We need the see-through middle of a pull-off front cover, so that users can spot a leaking fitting behind it while the inside stays discreet. Datum: centre of its front face; x right, y back, z up.

The cover is 345 wide, with a rim 10 deep. The window fills z ±26. A 3 high trim strip and then a rail continue the same skin above and below, and are bonded to the window.

At each end a separate release catch is bonded in. Its root is 40 high, has its inner face at x 166.5 and reaches from the skin back to y 6. Users press the catch inward with about 10 N, some 14 behind the root. It may turn 4° about y 8, no more; its back is also at x 166.5 and reaches y 26 at z ±12.

The cover must centre itself between side panels whose inner edges are at x ±162.7, from y 10.4 back. Between z ±20.6 those edges are cut away. Behind, there is free room to y 60. It gets wiped, and now and then dropped. 1,500 a year.

Clear, tough and wipeable means polycarbonate, smoked nearly black and injection moulded. The front skin is 2.5 mm, the rim 2.2 mm.

Trims and rails need a bonding face, so a 2 mm lap runs along each long edge behind the skin. It reaches 14 mm past the edge: 3 mm under the trim and 11 mm under the rail.

A press of 10 N at 14 mm puts about 140 N mm on the catch's root, which would peel a flat bond. Each root therefore sits in a pocket 3.5 mm deep, between the end wall, a 1.4 mm rib and two end stops, with 0.15 mm for adhesive. Two ribs behind each catch, 25 mm long at z ±12, stand 1.1 mm from its back at their root and 1.3 mm near their tips, which stops it at about 4°.

Four tongues at z ±25, beyond the cut-away edges, run about 0.3 mm inside the side panels: 0.2 mm at their root, and the rest from their draft. Their tips are bevelled 3 by 8 mm to find the way in, and they keep side pushes off the catches.

The part in FreeCAD (millimetres):

```python
"""Window. The brief's datum, the centre of the front face, lies at (0, 0, 70) here."""

import math

import FreeCAD as App
import Part
from FreeCAD import Vector

WIDTH = 345
HEIGHT = 140
HALF, MID = WIDTH / 2, HEIGHT / 2
WALL, DRAFT = 2.5, 1
INNER_R, SHUT_OFF = WALL / 2, 3  # inside corners; lean of faces along which cavity and core shut
BAND = (16.5, 123.5)  # front cover and side panels
SHELL_X = 162.5
SIDE_X = SHELL_X + 0.2
COVER_D = 10
WINDOW_H = 52
LAP = 14
EAR_R = 20
LEAF_X = (166.5, 167.7)
LEAF_Y = 6
LEAF_W = 24
EAR_STOP_X, EAR_STOP_L = (153.4, 165.4), 25
COVER_RIM, POCKET_WALL, POCKET_L, POCKET_END_X, BOND = 2.2, 1.4, 32, 168.5, 0.15
TONGUE_X, TONGUE_LEAD = (148, SIDE_X - 0.2), (3, 8)


def about(middle, size):
    return middle - size / 2, middle + size / 2


def prism(x, z, y, depth, draft):
    """A rectangle in x and z extruded from y, narrowing by the draft; depths count toward the viewer."""
    (x0, x1), (z0, z1) = sorted(x), sorted(z)
    inset = abs(depth) * math.tan(math.radians(draft))
    base = (y, x0, x1, z0, z1)
    end = (y - depth, x0 + inset, x1 - inset, z0 + inset, z1 - inset)
    (ya, xa0, xa1, za0, za1), (yb, xb0, xb1, zb0, zb1) = sorted((base, end))
    return Part.makeWedge(xa0, ya, za0, zb0, xb0, xa1, yb, za1, zb1, xb1)


def block(x, y, z):
    (x0, x1), (y0, y1), (z0, z1) = sorted(x), sorted(y), sorted(z)
    return Part.makeBox(x1 - x0, y1 - y0, z1 - z0, Vector(x0, y0, z0))


def round_sides(solid, y, r):
    """Round the two upright edges at the given y."""
    edges = [e for e in solid.Edges if abs(e.CenterOfMass.y - y) < 1e-4 and e.BoundBox.ZLength > 1]
    return solid.makeFillet(r, edges)


def cover_hollow():
    """The inside of the cover, its floor rounded into its side walls."""
    room = prism(about(0, WIDTH - 2 * COVER_RIM), (BAND[0] + COVER_RIM, BAND[1] - COVER_RIM), COVER_D, COVER_D - WALL, SHUT_OFF)
    return round_sides(room, WALL, INNER_R)


def cover_band(z):
    """The part of the front cover's skin between two heights."""
    band = round_sides(prism((-HALF, HALF), BAND, COVER_D, COVER_D, DRAFT), 0, 2)
    band = band.cut(cover_hollow())
    return band.common(prism((-WIDTH, WIDTH), z, COVER_D, COVER_D, 0.6))


window = cover_band(about(MID, WINDOW_H))
parts = []
for up in (-1, 1):  # laps, to which trims and rails are bonded
    edge = MID + up * WINDOW_H / 2
    parts.append(block(about(0, WIDTH - 2 * WALL - 4), (WALL, WALL + 2), (edge - up * 2, edge + up * LAP)))
for hand in (-1, 1):  # stops behind the release ears
    for z in about(MID, LEAF_W):
        parts.append(prism([hand * x for x in EAR_STOP_X], about(z, 1.6), WALL, -EAR_STOP_L, 0.55))
for hand in (-1, 1):  # each catch's root is keyed and bonded in a pocket, whose open corners clear its gate
    rib = about(hand * (LEAF_X[0] - BOND - POCKET_WALL / 2), POCKET_WALL), about(MID, POCKET_L)
    ends = [((hand * POCKET_END_X, hand * (HALF - 1)), about(z, POCKET_WALL)) for z in about(MID, 2 * (EAR_R + BOND) + POCKET_WALL)]
    parts.extend(prism(u, v, WALL, WALL - LEAF_Y, 0.55) for u, v in (rib, *ends))
x, y, (across, along) = TONGUE_X[1], WALL + EAR_STOP_L, TONGUE_LEAD
for hand in (-1, 1):  # tapered tongues centre the cover between the side panels
    for z in about(MID, WINDOW_H - 2):
        tongue = prism([hand * u for u in TONGUE_X], about(z, 1.8), WALL, -EAR_STOP_L, 0.55)
        corners = [(hand * x, y - along), (hand * x, y), (hand * (x - across), y)]
        points = [Vector(u, v, z - 1) for u, v in corners]
        lead = Part.Face(Part.makePolygon(points + points[:1])).extrude(Vector(0, 0, 2))
        parts.append(tongue.cut(lead))

result = window.multiFuse(parts).removeSplitter()
Part.show(result)
```
